A bed's right headboard post has a sewn cover of three panels. This one covers the inner face, toward the mattress.

- Datum: the post's front edge (y, rearward) and the floor (z), in mm. The post is 132 wide and round-topped. Its centreline rises at y 66 to z 335, bends rearward through 11° at R1100, then runs straight for 348. The underside is at z 55.
- The face's edge is rounded at 17 mm. A border strip round the rim begins 17 mm out from the inner face, and is sewn to this panel.
- M8 bolts pass through at (47, 76), (89, 76), (27, 171), (27, 251), (27, 303), and at four of five places 50 apart from (141.6, 620.2), rising along the lean: the lower four, or the upper four when the headboard is set 50 higher.
- It must wipe clean and resist rubbing by bedding.
- 5,000 a year.

Faux leather, a PU-coated fabric 1 mm thick, wipes clean and gives enough to be eased round a curved edge. The panel is cut flat and takes in the whole 17 mm rounding, so the seam falls on the flat rim and not on the corner, where it would rub.

It runs 6 mm past the start of the border strip, which is the lap for sewing. At the bottom, the same 23 mm turns in under the post, where the raw edge is out of sight.

Ten 9 mm holes match the bolts' ten places, with 1 mm of clearance on an 8 mm shank. Without them a turning bolt would catch the fabric and wind it up.

The part in OpenSCAD (millimetres):

```openscad
// Right post lining.

$fn = 96;

END_Y = 1020;  // the rails' ends
FOOT_H = 55;
DECK_Z = 221;  // top of the ledges and the beam
COVER = 1;  // faux leather, a PU-coated fabric
SEAM = 6;  // sewn panels lap by this allowance; where a seam lies on wood, its two layers are drawn pressed into one
BATTEN = 22;
BOLT_HOLE = 9;
ANGLE_HOLE = 26;
ANGLE_PITCH = 50;
LINK_Z = 303;
LINK_PITCH = 54;
BAR_BRACKET_PITCH = 80;
BAR_BOLT_Y = END_Y + LINK_PITCH / 2;
SPLICE_Y = 1030;
SPLICE_Z = 76;
SPLICE_BOLTS = [-79, -37, 37, 79];
TUBE_H = 20;
BEAM_Z = DECK_Z - TUBE_H / 2;
POST_W = 132;
POST_R = 17;
POST_KNEE_Z = 335;
POST_KNEE_R = 1100;
POST_UPPER = 348;
LEAN = 11;
PAD = 12;
TOP_RAIL_H = 45;
BASE_Z = COVER + BATTEN;
HEAD_H = 470;
HEAD_R = 60;
HEAD_TOP = 18;
HEAD_SETBACK = 2;
HEAD_BACK_Z = HEAD_H - COVER - PAD - TOP_RAIL_H;
HEAD_BOLT_ZS = [for (k = [0:4]) (BASE_Z + HEAD_BACK_Z) / 2 + (k - 1.5) * ANGLE_PITCH];  // the top one is for the raised setting
// offset from the post's centre line, length above the knee
HEAD_PLACE = [HEAD_SETBACK + HEAD_R + HEAD_TOP - POST_W / 2,
              POST_UPPER + POST_W / 2 - HEAD_SETBACK - HEAD_H];
SPLICE_HOLES = [for (y = SPLICE_BOLTS) [SPLICE_Y + y, SPLICE_Z]];
LINK_HOLES = [for (side = [-1, 1]) [END_Y + side * LINK_PITCH / 2, LINK_Z]];
BRACKET_HOLES = [for (side = [-1, 1]) [BAR_BOLT_Y, BEAM_Z + side * BAR_BRACKET_PITCH / 2]];
HEIGHT_HOLES = [for (z = HEAD_BOLT_ZS) upper_point(HEAD_PLACE[0] + ANGLE_HOLE, HEAD_PLACE[1] + z)];
POST_HOLES = concat(
    [for (p = concat([SPLICE_HOLES[2], SPLICE_HOLES[3]], BRACKET_HOLES, [LINK_HOLES[1]]))
        p - [END_Y, 0]],
    HEIGHT_HOLES
);

KNEE_STEPS = 16;
TOP_STEPS = $fn / 2;
EDGE_STEPS = 16;
eps = 0.01;

// A point of the knee, offset from the post's centre line toward the rear.
function knee_point(offset, angle) =
    let (radius = POST_KNEE_R - offset)
    [POST_W / 2 + POST_KNEE_R - radius * cos(angle), POST_KNEE_Z + radius * sin(angle)];

// A point of the leaning upper part, at a length above the knee.
function upper_point(offset, length) =
    knee_point(offset, LEAN) + length * [sin(LEAN), cos(LEAN)];

// The post's outline in y and z, from the front foot over the round top to the rear foot.
function post_outline(half, base) = concat(
    [[POST_W / 2 - half, base]],
    [for (k = [0:KNEE_STEPS]) knee_point(-half, LEAN * k / KNEE_STEPS)],
    [for (k = [0:TOP_STEPS])
        let (a = 180 * k / TOP_STEPS)
        upper_point(-half * cos(a), POST_UPPER + half * sin(a))],
    [for (k = [KNEE_STEPS:-1:0]) knee_point(half, LEAN * k / KNEE_STEPS)],
    [[POST_W / 2 + half, base]]
);

// The shape of the side panels, whose rims lie under the border.
module post_body(inset, x_end) {
    half = POST_W / 2 - COVER - inset;
    base = FOOT_H + inset;
    r = POST_R - inset;

    // x and half width of each layer: the rounded edge, then the straight rim
    layers = concat(
        [for (k = [0:EDGE_STEPS])
            let (a = 90 * k / EDGE_STEPS)
            [inset + r * (1 - cos(a)), half - r * (1 - sin(a))]],
        [[x_end, half]]
    );
    n = len(post_outline(half, base));
    last = len(layers) - 1;

    polyhedron(
        points = [for (l = layers) for (p = post_outline(l[1], base)) [l[0], p[0], p[1]]],
        faces = concat(
            [[for (j = [n - 1:-1:0]) j]],
            [for (i = [0:last - 1]) for (j = [0:n - 1])
                let (next = (j + 1) % n, low = i * n, high = low + n)
                each [[low + j, low + next, high + next],
                      [low + j, high + next, high + j]]],
            [[for (j = [0:n - 1]) last * n + j]]
        ),
        convexity = 6
    );
}

// A side panel of the cover, which takes in the rounded edge.
module post_side(x) {
    difference() {
        post_body(0, x);
        post_body(COVER, x + eps);
    }
}

module holes() {
    for (p = POST_HOLES)
        translate([-COVER, p[0], p[1]])
            rotate([0, 90, 0])
                cylinder(d = BOLT_HOLE, h = 3 * COVER);
}

module lining() {
    difference() {
        post_side(POST_R + SEAM);
        holes();
    }
}

lining();
```
